Both legs of a walking toy slide on one fixed rod that runs across its frame. All sizes are from the toy's middle and the same on both sides.

The frame plates lie between 6.0 and 6.5 mm and have 3.5 mm holes; the rod must not wander endwise between them. Each leg's wall lies between 18.5 and 19.9 mm and has an upright slot 2.25 mm wide. The leg slides 6 mm on the rod and swings 5° each way, once for every step. Stop it from moving in by more than 0.1 mm or out by more than 0.3 mm. A washer 0.8 mm thick, bored to suit you, can go on each end after the legs.

A push on a foot can load the rod with 54 N crosswise at 19.9 mm. Quantity: 200,000 a year.

Bending at the plate decides the thickness. The 54 N acts 13.65 mm outside the plate's middle, which makes 737 N·mm. At 3.4 mm diameter that is 191 MPa; a rod of 2 mm, as the slots want, would reach about 940 MPa and bend. So the rod is stepped, and each step also stops something.

Between the plates it is 4.2 mm thick and ends 0.05 mm short of each, which keeps it in place without a fastener. Out to 18.4 mm it is 3.4 mm, and that shoulder holds the leg out. Through the slot it is 2 mm, with 0.25 mm of play. At 20.2 mm it drops to 1.6 mm, where the washer is pressed on against the last shoulder.

All steps get smaller toward the ends, so a header can extrude them from C10C wire with no cutting. Overall length is 43.4 mm.

CAD program (CadQuery, mm):

```python
"""Guide rod. A pillar between the plates. Its shoulders hold the legs out, and stop the retainers on its tips, whose knurl isn't drawn."""

import cadquery as cq

LEG_WALL = 1.4
LEG_OUT = 19.9
GUIDE_D = 2
LEG_PLAY = (0.1, 0.3)  # endwise: on the side to which the toy's weight tips the leg, and on the other
ROD_D, PILLAR_D, ROD_TIP_D = 3.4, 4.2, 1.6  # the guide rod out to the legs, between the plates, and under a retainer
RETAINER_T = 0.8
PLATE_IN = 6
ROD_SHOULDER, RETAINER_X = LEG_OUT - LEG_WALL - LEG_PLAY[0], LEG_OUT + LEG_PLAY[1]
CHAMFER = 0.3

result = (
    cq.Workplane("XY")
    .cylinder(2 * (PLATE_IN - 0.05), PILLAR_D / 2)
    .union(cq.Workplane("XY").cylinder(2 * ROD_SHOULDER, ROD_D / 2))
    .union(cq.Workplane("XY").cylinder(2 * RETAINER_X, GUIDE_D / 2))
    .union(cq.Workplane("XY").cylinder(2 * (RETAINER_X + RETAINER_T + 0.7), ROD_TIP_D / 2))
    .faces("<Z or >Z")
    .edges()
    .chamfer(CHAMFER)
)
```
